For access to the cables inside a robot's forearm, its underside has an opening 70 mm long and 32 mm wide in a flat 100 × 48 mm. It must be closed in use. M4 threads lie 42 mm lengthwise and 17 mm sideways from the centre, one at each corner. As the forearm rolls it passes close to the fork that carries it, so cover and fastenings may stand no more than 5 mm off the flat. There is dust but no load; make 800 a year.

The 5 mm limit matters more than strength here, as the cover passes the fork on every roll. A flat plate of 1.9 mm DC01 sheet with 2.2 mm button heads stands 4.1 mm high. With 4 mm cap heads it would be 5.9 mm, which is too much.

The plate is 96 × 46 mm, 1 to 2 mm inside the edge of the flat. It overlaps the opening by 13 mm at the ends and 7 mm at the sides. The 4.5 mm screw holes lie beyond the ends of the opening, where there is most metal to thread into.

It is laser cut, with 5 mm corner radii, and painted to match the arm.

The model, in CadQuery:

```python
"""Forearm plate."""

import cadquery as cq

SHEET = 1.9
CLEAR = {3: 3.4, 4: 4.5, 5: 5.5, 6: 6.6, 8: 9, 10: 11}
TUBE_HATCH_SCREWS = [(u, v) for u in (-42, 42) for v in (-17, 17)]

result = (
    cq.Workplane("XY")
    .rect(96, 46)
    .extrude(SHEET)
    .edges("|Z")
    .fillet(5)
    .pushPoints(TUBE_HATCH_SCREWS)
    .circle(CLEAR[4] / 2)
    .cutThruAll()
)
```
